Aluminium rails for a patient hoist hang from brackets, most of them at the joints between two rails. This piece sits inside the rail and takes the bracket's screws.
- The channel is 26 wide and 9.8 high, open at the rail's ends. Above it is a slot 12 wide between lips 3.2 thick.
- The bracket lies on the rail, is 4.76 thick, and has two 9 mm holes 128 apart along the rail, one each side of the joint.
- The screws are M8 × 16, driven from above. Nobody can reach in to hold a nut.
- Worst load is 3.5 kN downward on one bracket, with two loaded hoists beside it.
- It also keeps the two rails in line.
- Dry indoor air; 3,800 a year.

One bar can be nut, washer and splice together. It is sawn from bright S235 flat, 25.4 by 7.938 mm, so only the length and two M8 threads are left to make.

In the 26 mm channel the bar has 0.6 mm of play. It can't turn under a screw, and it keeps the rails in line sideways. It bears 6.7 mm under each lip along its whole length, where two loose nuts would press on short patches.

The threads are 128 apart, and 150 mm of length leaves 11 beyond each. A 16 mm screw has 16 − 4.76 − 3.2 = 8.0 mm left for the bar, so it fills the thread and ends about flush, clear of the channel's floor. Each thread carries 1.75 kN.

The part in CadQuery (millimetres):

```python
"""Joiner."""

import cadquery as cq

HANGER_PITCH = 128
JOINER_L, JOINER_W, JOINER_T = 150, 25.4, 7.938


def nut_bar(length, threads):
    """Slides into a rail's channel from the end. It can't turn there, and lies under both lips with its whole length."""
    return (
        cq.Workplane("XY")
        .rect(length, JOINER_W)
        .extrude(-JOINER_T)
        .faces(">Z")
        .workplane(origin=(0, 0, 0))
        .pushPoints([(x, 0) for x in threads])
        .hole(8)  # tapped through
    )


result = nut_bar(JOINER_L, (-HANGER_PITCH / 2, HANGER_PITCH / 2))
```
